- Carries the marking on a hand-held measuring gauge; 3,000 needed yearly.
- Datum: centre of the plate, on the flat iron web that it is fixed to.
- Two 40 mm holes through the web are centred 44 mm to either side and 8.5 mm below the datum. The plate must stay clear of them.
- Curved rims border the web. The flat between them reaches about 20 mm above and 22 mm below the datum.
- The rims stand about 5 mm above the web. The plate must stay below them, so that the gauge can lie flat.
- No load except wiping with oily rags and rubbing by hands. The marking should be sheltered from this.

The web widens between the two holes toward the upper edge, so the plate is a trapezium: 28 mm wide below, 37 mm above and 16 mm high. That leaves about 9 mm to each hole.

It is injection moulded in black ABS, which needs no paint. The plate is 1.8 mm thick, well below the 5 mm rims, and its back is flat for glue. The sides have 2° of draft, and the corners are rounded to 3 mm.

A field 0.3 mm deep is sunk inside a rim 1.5 mm wide. Rags and hands rub on the rim first, and the marking lies below it. The wall stays nearly even, at 1.5 mm in the field, so it should cool flat.

The part in FreeCAD (millimetres):

```python
"""Nameplate."""

import math

import FreeCAD as App
import Part
from FreeCAD import Vector

LEAD_IN = 0.4
DRAFT = 2
POCKET_DRAFT = 8
PLATE_WIDE = 37
PLATE_NARROW = 28
PLATE_H = 16
PLATE_T = 1.8
PLATE_RIM = 1.5
PLATE_SUNK = 0.3

CORNER_R = 2 * PLATE_RIM

# centres of the corner arcs, anticlockwise from the lower left
flare = (PLATE_WIDE - PLATE_NARROW) / 2
side_inset = CORNER_R * math.hypot(flare, PLATE_H) / PLATE_H
corner_shift = CORNER_R * flare / PLATE_H
x_low = PLATE_NARROW / 2 + corner_shift - side_inset
x_high = PLATE_WIDE / 2 - corner_shift - side_inset
y = PLATE_H / 2 - CORNER_R
centres = [
    Vector(-x_low, -y, 0),
    Vector(x_low, -y, 0),
    Vector(x_high, y, 0),
    Vector(-x_high, y, 0),
]


def outline(radius, z):
    """Rounded trapezoid at height z, with the given corner radius."""
    up = Vector(0, 0, 1)
    lift = Vector(0, 0, z)
    edges = []
    for i in range(4):
        before, here, after = centres[i - 1], centres[i], centres[(i + 1) % 4]
        n1 = (here - before).cross(up).normalize()
        n2 = (after - here).cross(up).normalize()
        middle = (n1 + n2).normalize()
        start = here + lift + n1 * radius
        end = here + lift + n2 * radius
        edges.append(Part.Arc(start, here + lift + middle * radius, end).toShape())
        edges.append(Part.LineSegment(end, after + lift + n2 * radius).toShape())
    return Part.Wire(edges)


def edges_at(shape, z):
    """Edges that lie at height z."""
    return [e for e in shape.Edges if all(abs(v.Z - z) < 1e-5 for v in e.Vertexes)]


top_r = CORNER_R - PLATE_T * math.tan(math.radians(DRAFT))
plate = Part.makeLoft([outline(CORNER_R, 0), outline(top_r, PLATE_T)], True, True)
plate = plate.makeFillet(LEAD_IN, edges_at(plate, PLATE_T))

pocket_r = CORNER_R - PLATE_RIM
floor_r = pocket_r - PLATE_SUNK * math.tan(math.radians(POCKET_DRAFT))
floor_z = PLATE_T - PLATE_SUNK
pocket = Part.makeLoft(
    [outline(floor_r, floor_z), outline(pocket_r, PLATE_T)], True, True
)

# the pocket floor lies between the underside and the rim
plate = plate.cut(pocket)
plate = plate.makeFillet(PLATE_SUNK, edges_at(plate, floor_z))

result = plate
Part.show(result)
```
